Three packs of these laminations, each 31 mm long, form the core under a servo motor's magnets. Every pack carries eight flat-backed magnets, 11.2 mm wide, whose backs lie 14 mm from the axis on 0.1 mm of adhesive. The packs slide onto a 17.05 mm shaft with two opposite keys, 3 mm wide and standing 1.2 mm out of it. Each pack's magnets must be turned by 5° from those of the next, on the same straight keys and with the same lamination throughout. The core passes on 8.95 Nm, turns at 4,500 rpm in a field that is steady to it, and should need little balancing. Some 3.7 million are used a year.

A steady field causes little loss, so 0.5 mm M400-50A is thin enough, and 183 sheets, 91.5 mm of steel, fill the 93 mm with the varnish that bonds them. A progressive die blanks them.

The outside is an octagon with its flats 13.9 mm from the axis, which leaves the adhesive its 0.1. The bore is 17.08, to slide over the shaft with room for a bond.

The 5° steps come from the keyways. There are six, in three opposite pairs, at 0°, 50° and 130°. The magnets' flats repeat every 45°, so these pairs set a pack at 0, −5 and +5° to the keys. One die serves all three packs, and each goes on by another pair. Because every keyway has its opposite, the sheet is balanced by its shape.

A keyway is 3.06 wide and leaves 3.9 mm of steel under the magnet, for the flux that passes between neighbouring poles.

The part in CadQuery (millimetres):

```python
"""Rotor lamination."""

import math
import cadquery as cq

PUNCH_R = 0.25
POLES = 8
SKEW = 5
CORE_SHEET_T = 0.5
MAGNET_SEAT, BOND_LINE = 14, 0.1
CORE_FLAT = MAGNET_SEAT - BOND_LINE
KEY_SIDES, KEYWAYS = (0, 180), (45 + SKEW, 0, 135 - SKEW)
PLATE_BORE = 17
PLATE_FIT = 0.05  # a brass balance plate at each end of the core is shrunk onto the same seat of the shaft, H7/x6; 0.01 of the least fit is left at 130 C
SEAT_D = PLATE_BORE + PLATE_FIT
CORE_BORE = SEAT_D + 0.03  # room for the adhesive
ROTOR_KEY_W = 3
ROTOR_KEY_SUNK = 1.8


def polar(r, angle):
    return r * math.cos(math.radians(angle)), r * math.sin(math.radians(angle))


def rotor_outline(flat=CORE_FLAT):
    """A flat for each magnet."""
    return [polar(flat / math.cos(math.pi / POLES), (k + 0.5) * 360 / POLES) for k in range(POLES)]


def rotor_keyway():
    start, top, side = CORE_BORE / 2 - 2, CORE_BORE / 2 + ROTOR_KEY_W - ROTOR_KEY_SUNK + 0.2, ROTOR_KEY_W / 2 + 0.03
    return [(start, -side), (top, -side), (top, side), (start, side)]


sheet = (
    cq.Workplane("XY")
    .polyline(rotor_outline())
    .close()
    .extrude(CORE_SHEET_T)
    .edges("|Z")
    .fillet(2 * PUNCH_R)
    .faces(">Z")
    .workplane(origin=(0, 0, 0))
    .hole(CORE_BORE)
)

notch = cq.Workplane("XY").polyline(rotor_keyway()).close().extrude(CORE_SHEET_T).edges("|Z").fillet(PUNCH_R)
for a in KEYWAYS:
    for side in KEY_SIDES:
        sheet = sheet.cut(notch.rotate((0, 0, 0), (0, 0, 1), a + side))

result = sheet
```
